- Front wall of an evaporator's inner chamber, with the mouth through which a drawer of tubes passes.
- mm: x from the chamber's centre, y back from the cabinet front, z from the bench.
- Cabinet's door frame: back face y 32.2, opening 194 x 328 with 28 corners, centred at z 198.
- A self-adhesive foam ring seals the two. It starts 1 outside that opening and is 7 wide, 5 thick when free and 3.4 when squeezed.
- Chamber side walls behind: inner faces x ±99, 1.2 thick, z 17 to 540. Floor: top face z 30.2, 312 deep. Roof: underside z 524.
- Drawer: 170 wide from z 42.9 up, its lower edges bent to an outside radius of 2.4; its slides, within x ±66, pass down to z 36.2. Their two fixed rails, each 35 wide and 300 long, lie on the floor behind this wall.
- Solvent vapour and splashes (hexane, acetonitrile, alcohols), wiped with ethanol. Drips on the floor must not run out.
- The only steady load is the foam's squeeze.
- 200 a year.

Solvent reaches this wall and ethanol wipes it, so it is 304 stainless, 1.2 mm, laser cut and left flat. It is welded to the chamber's walls and floor and then polished.

The front face stands at 32.2 + 3.4 = 35.6 mm, which squeezes the foam by a third. The ring reaches x ±105, but the side walls end at ±100.2. I therefore carry the plate out to ±111, so that the whole ring lies on metal with 6 mm to spare.

The mouth matches the frame's, 194 x 328 mm with 28 mm corners, and no step shows between them. The drawer passes with 12 mm at each side, but its bent lower edges come within about 4 mm of the mouth's rounded corners. Its slides run 2 mm above the lower edge.

The mouth's lower edge is at z 34, which leaves a sill 3.8 mm above the floor. It holds back 198 x 312 x 3.8 mm, or about 0.23 L, less at most 2 x 35 x 300 x 3.8 mm, or 0.08 L, for the slides' rails. That leaves at least 0.15 L for drips. The plate runs from z 17 to 540, as high as the side walls.

The part in OpenSCAD (millimetres):

```openscad
// Liner front.

$fn = 96;

T = 1.2;  // sheet
BASE_T = 2;
SILL = 15;
DECK = SILL + BASE_T;
DOOR_T = 17;
DOOR_GAP = 14;
FRAME_Y = DOOR_T + DOOR_GAP;
MOUTH = [194, 328, 28];
MOUTH_Z = 198;
SEAL_FIT = 3.4;
LINER_Y = FRAME_Y + T + SEAL_FIT;
LINER_X = 99;
LINER_TOP = 540;

// A centred rectangle (width, height, corner radius).
module rounded(size) {
    offset(r = size[2])
        square([size[0] - 2 * size[2], size[1] - 2 * size[2]], center = true);
}

module front() {
    translate([0, LINER_Y + T, 0])
        rotate([90, 0, 0])
            linear_extrude(height = T)
                difference() {
                    translate([0, (DECK + LINER_TOP) / 2])
                        rounded([2 * LINER_X + 24, LINER_TOP - DECK, 2]);
                    translate([0, MOUTH_Z])
                        rounded(MOUTH);
                }
}

front();
```
